Design the blade of a five-blade upwind turbine, 1.3 m across, turning clockwise seen from upwind. We need 100,000 a year, without hand finishing.

Radii are from the rotor's axis, heights upwind from the hub's seat.
- Seat: flat, between walls 25.9 mm apart at radius 40 and 35.9 at 65. An end wall closes it at radius 24.6, with 8.4 mm corners. These sizes are at the seat's floor; from there all its walls open by 2° a side. M6 nuts, kept from turning, lie behind it at radii 39 and 62; the bolts take 7 N·m.
- Nose cone: 152 mm across, leaving 18.3 mm of height over the seat for root and bolt heads.
- Mast: its surface is 111 mm behind the seat's plane. The blade must never touch it.

At 13 m/s and 600 rpm the five give 9 N·m. Standing in 4 m/s they must give about 0.08 N·m together to start. In a 50 m/s storm a standing blade takes 90 N, acting at radius 305. Outdoors in sun and rain, -30 to +60 °C.

At 100,000 a year without handwork, a one-piece moulding wins. PA6-GF30 is tough and stiff, in a grade that stands sunlight.

Starting needs a wide, steep root, so the chord is about 124 mm there and 34 at the tip, and the pitch falls from 19° to 3°.

The aerofoil is solid but under 6 mm thick beyond the root, so it cools evenly. Camber of about 10% stiffens it inboard. A keel on the back carries the root's depth outwards, and seven grooves core it. The storm gives 90 N × 221 mm = 20 N·m where the aerofoil begins, at radius 84. I estimate 50 MPa there and 100 mm of bending at the tip, still to be tested.

The leading edge lies 32 mm upwind of the seat, which puts the tip about 140 mm from the mast.

The root is 18 mm thick, cored by pockets. Its bolts stand in 6 mm wells, which keep their heads under the cone. The holes are 10.92 mm, for pressed-in 11 mm metal sleeves that take the preload, as nylon would creep.

CAD program (CadQuery, mm):

```python
"""Blade. One solid moulding; only tang and keel are cored, the keel from the back and the tang from both sides."""

import math
import cadquery as cq

TIP_R, TIP_CORNER = 650, 6
SHOULDER_R, SHOULDER_BLEND, HORN_CORNER = 84, 3, 1.5  # the aerofoil begins on this circle, in two horns
LEAD_Z = 32  # the leading edge lies in one plane, this far upwind of the seat
TRAIL_LAND, NOSE_POWER, TAIL_POWER = 0.8, 14, 4  # the higher a power, the fuller that end of the section
BLADE_ROWS = [  # radius, leading edge, trailing edge, pitch, camber, thickness, the back's added swell
    (45, 58.5, -66, 20, 9.5, 4.5, 1.3),
    (130, 53, -56.5, 18, 11.5, 4.5, 1.3),
    (195, 47.5, -48.5, 14, 11, 4.5, 1.3),
    (260, 41.5, -41, 10.5, 9, 4.5, 1.3),
    (320, 36, -34.5, 8, 7, 4.5, 1.3),
    (385, 31, -29, 6, 5, 4.4, 1.3),
    (450, 26.5, -24.5, 4.5, 3.5, 3.9, 1.1),
    (515, 23, -21.5, 3.5, 2.5, 3.2, 0.8),
    (580, 19.5, -20, 3, 1.7, 2.5, 0.5),
    (TIP_R, 16, -17.5, 3, 1, 2, 0.2),
]
BLADE_STATIONS = [45, 50, 58, 68, 77, 86, 95, 104, 113, 122, 135, 160] + [row[0] for row in BLADE_ROWS[2:-1]] + [615, 635, TIP_R - TIP_CORNER]
TIP_STATIONS = [TIP_R - TIP_CORNER, TIP_R - 4, TIP_R - 2, TIP_R - 0.8, TIP_R]
TANG_END, TANG_W, TANG_SLOPE = 75, 40, 0.2
TANG_START, TANG_CORNER, TANG_EDGE, TANG_T, TANG_FLOOR, TANG_WALL, TANG_BLEND = 24.5, 8.5, 0.8, 18, 12, 2.4, 0.4
MOUND_HALF, MOUND_SIDE, MOUND_RUN = 12, 24, 36  # the swelling that blends the tang into the aerofoil
KEEL_DEPTH, KEEL_SIDE, KEEL_RUN = 12, 18, 100  # a keel on the back carries the tang's depth out into the cambered section
KEEL_GROOVES = [(0, 74.5, 166), (7.2, 74, 166), (14.4, 73.5, 166), (21.6, 83.5, 140)]  # x to each side, first and last radius
GROOVE_W, GROOVE_DRAFT, FACE_T = 3, 0.7, 3.6  # the grooves core the keel to ribs behind a skin, and are open to shed rain
BLADE_BOLT_R = (39, 62)
BOLT_WELL_D = 18.8
BOLT_SLEEVE, SLEEVE_PRESS = (6.4, 11, TANG_FLOOR), 0.08  # the sleeve takes the preload of the bolt's 7 N m off the nylon
TEARDROP = [(11.2, 42.5, 1.5), (14.8, 61.2, 1.5), (10.9, 61.2, 1), (9.5, 55, 10), (4, 50.5, 2.3)]  # pocket in the tang's face: x, radius, corner
CORNER_POCKET = [(10.8, 63, 0.8), (15, 63, 1), (16.6, 70.8, 1), (5.2, 71.8, 0.8), (9.8, 68, 8)]  # likewise, in its back
NECK_POCKET = [(-3, 69.8, 0.8), (3, 69.8, 0.8), (3, 72, 0.8), (-3, 72, 0.8)]  # likewise
MIDDLE_POCKET = [(-3.3, 46, 1.5), (3.3, 46, 1.5), (2.8, 52, 3), (7.5, 56.3, 0.8), (0, 54.6, 7), (-7.5, 56.3, 0.8), (-2.8, 52, 3)]  # likewise
END_POCKET = [(1.2, 27, 1), (7.7, 27, 5), (10.4, 40.5, 1), (7.6, 40.5, 1), (7.6, 34.5, 6), (1.2, 31.2, 1)]  # likewise
EJECTOR_MARKS, EJECTOR_D, EJECTOR_DEPTH = [(0, 27.5), (-13, 67), (13, 67)], 3.8, 0.2


def outline(corners, z=0):
    """A sketch through corners (u, v) or (u, v, radius), placed at height z."""
    points = [c[:2] for c in corners]
    sketch = cq.Sketch().polygon([*points, points[0]])
    for u, v, radius in (c for c in corners if len(c) > 2):
        sketch = sketch.reset().vertices(cq.selectors.NearestToPointSelector((u, v, 0))).fillet(radius)
    return cq.Workplane("XY", origin=(0, 0, z)).placeSketch(sketch.reset())


def mirrored(corners):
    return [(-u, *rest) for u, *rest in reversed(corners)]


def between(rows, at):
    """The row of a table at a place between two of its rows."""
    a, b = next((a, b) for a, b in zip(rows, rows[1:]) if at <= b[0])
    return [u + (v - u) * (at - a[0]) / (b[0] - a[0]) for u, v in zip(a[1:], b[1:])]


def tang_half(r):
    return TANG_W / 2 + TANG_SLOPE * (r - TANG_END)


def tang_outline(end, z):
    """The wedge of a blade's tang, run out to the radius end."""
    side = [(tang_half(TANG_START), TANG_START, TANG_CORNER), (tang_half(end), end, 2)]
    return outline(side + mirrored(side), z)


def fade(away):
    """Falls smoothly from 1 to 0 as away goes from 0 to 1."""
    return (1 + math.cos(math.pi * min(max(away, 0), 1))) / 2


def near_tang(x, r, side, run):
    return fade(math.hypot(max(abs(x) - MOUND_HALF, 0) / side, max(r - TANG_END, 0) / run))


def chord_share(x, r):
    """0 at the leading edge, 1 at the trailing edge."""
    lead, trail = blade_edges(r)
    return min(max((lead - x) / (lead - trail), 0), 1)


def camber_z(x, r):
    """Height of the section's middle over the blade's seat."""
    lead, trail, pitch, camber, thick, _ = between(BLADE_ROWS, r)
    s = (lead - x) / (lead - trail)
    free = LEAD_Z - (lead - x) * math.tan(math.radians(pitch)) - 4 * camber * s * (1 - s)
    crown = TANG_T - 1 - thick / 2
    return free + (crown - free) * near_tang(x, r, MOUND_SIDE, MOUND_RUN)


def half_thickness(x, r):
    s, thick = chord_share(x, r), between(BLADE_ROWS, r)[4]
    return math.sqrt(1 - (1 - s) ** NOSE_POWER) * (thick + s ** TAIL_POWER * (TRAIL_LAND - thick)) / 2


def face_z(x, r):
    """Height of the hollow face, which meets the wind."""
    return camber_z(x, r) + half_thickness(x, r)


def back_z(x, r):
    """Height of the suction face, which swells most at a third of the chord."""
    s = chord_share(x, r)
    swell = 27 / 4 * s * (1 - s) ** 2 * between(BLADE_ROWS, r)[5]
    return camber_z(x, r) - half_thickness(x, r) - swell - (KEEL_DEPTH - swell) * near_tang(x, r, KEEL_SIDE, KEEL_RUN)


def blade_edges(r):
    """Leading and trailing edge, with the tip's corners rounded."""
    lead, trail = between(BLADE_ROWS, r)[:2]
    into = max(r - TIP_R + TIP_CORNER - 0.5, 0)
    inset = TIP_CORNER - math.sqrt(TIP_CORNER ** 2 - into ** 2)
    return lead - inset, trail + inset


def aerofoil(r, steps=28):
    """The section at radius r: round nose, hollow toward the wind, a land at the trailing edge."""
    lead, trail = blade_edges(r)
    across = [trail + (lead - trail) * math.cos(math.pi / 2 * k / steps) for k in range(steps + 1)]
    sides = [
        cq.Edge.makeSpline([cq.Vector(x, r, height(x, r)) for x in across], parameters=list(range(steps + 1)))
        for height in (face_z, back_z)
    ]
    return cq.Wire.assembleEdges([*sides, cq.Edge.makeLine(sides[0].endPoint(), sides[1].endPoint())])


def blade_wing():
    return cq.Workplane(obj=cq.Solid.makeLoft([aerofoil(r) for r in BLADE_STATIONS]))


def keel_grooves():
    """Deepest at the neck, and running out with the keel"""
    grooves = cq.Workplane("XY", origin=(0, 0, TANG_T))
    for x, start, end in KEEL_GROOVES:
        middles = [(side, (start + end) / 2) for side in {x, -x}]
        grooves = grooves.pushPoints(middles).slot2D(end - start, GROOVE_W, 90)
    return (
        grooves.extrude(-TANG_T - LEAD_Z, taper=-GROOVE_DRAFT)
        .intersect(blade_wing().translate((0, 0, -FACE_T)))
    )


def root_cut():
    """What is cut from the aerofoil's root: it leaves two rounded horns, and a tongue that runs into the tang."""
    start, end = BLADE_STATIONS[0], SHOULDER_R + 10
    (lead_in, trail_in), (lead_out, trail_out) = blade_edges(start), blade_edges(end)
    tongue = [(tang_half(r) - 0.5, r) for r in (BLADE_BOLT_R[1], end)]
    base = cq.Workplane("XY", origin=(0, 0, -LEAD_Z))
    kept = (
        outline([(lead_in + 0.3, start), (lead_out + 0.3, end), (trail_out - 0.3, end), (trail_in - 0.3, start)], -LEAD_Z)
        .extrude(3 * LEAD_Z)
        .cut(base.circle(SHOULDER_R).extrude(3 * LEAD_Z))
        .edges("|Z").edges("not >Y").fillet(HORN_CORNER)
        .union(outline(tongue + mirrored(tongue), -LEAD_Z).extrude(3 * LEAD_Z))
        .edges("|Z")
        .edges(cq.selectors.BoxSelector((-TANG_W / 2 - 2, SHOULDER_R - 4, -LEAD_Z), (TANG_W / 2 + 2, SHOULDER_R, 2 * LEAD_Z)))
        .fillet(SHOULDER_BLEND)
    )
    return base.box(2 * end, end - 1, 3 * LEAD_Z, centered=(True, False, False)).cut(kept)


def tang_back_pockets():
    """Cored from the seat face, where the tang would be thick"""
    pockets = (
        cast_pocket(CORNER_POCKET, TANG_T - TANG_WALL)
        .union(cast_pocket(END_POCKET, TANG_FLOOR - TANG_WALL))
        .mirror("YZ", union=True)
    )
    for corners in (MIDDLE_POCKET, NECK_POCKET):
        pockets = pockets.union(cast_pocket(corners, TANG_FLOOR - TANG_WALL))
    return pockets


def blade_outside():
    """Twisted aerofoil with a wedge-shaped tang, pocketed in its face. The radius runs along y, the seat face is z = 0."""
    tang = (
        tang_outline(SHOULDER_R, TANG_T)
        .extrude(-TANG_T, taper=1)
        .faces("|Z").edges().fillet(TANG_EDGE)
        .intersect(cq.Workplane(obj=cq.Solid.makeCone(TANG_END - 0.3, TANG_END, TANG_T)))
    )
    tip = cq.Workplane(obj=cq.Solid.makeLoft([aerofoil(r) for r in TIP_STATIONS]))
    blade = blade_wing().union(tip).cut(root_cut()).union(tang)
    for r in BLADE_BOLT_R:
        well = cq.Solid.makeCone(BOLT_WELL_D / 2 - 0.2, BOLT_WELL_D / 2, TANG_T - TANG_FLOOR, cq.Vector(0, r, TANG_FLOOR))
        sleeve = cq.Solid.makeCylinder((BOLT_SLEEVE[1] - SLEEVE_PRESS) / 2, TANG_FLOOR, cq.Vector(0, r, 0))
        blade = blade.cut(cq.Workplane(obj=well)).cut(cq.Workplane(obj=sleeve))
    for corners in (TEARDROP, mirrored(TEARDROP)):
        blade = blade.cut(outline(corners, TANG_WALL).extrude(TANG_T - TANG_WALL, taper=-0.7))
    marks = (
        cq.Workplane("XY", origin=(0, 0, TANG_T))
        .pushPoints(EJECTOR_MARKS)
        .circle(EJECTOR_D / 2)
        .extrude(-EJECTOR_DEPTH)
    )
    return blade.cut(marks)


def cast_pocket(corners, depth):
    """A cored pocket above z = 0, drafted, and rounded at its floor."""
    return outline(corners).extrude(depth, taper=GROOVE_DRAFT).faces(">Z").edges().fillet(TANG_BLEND)


result = blade_outside().cut(keel_grooves()).cut(tang_back_pockets())
```
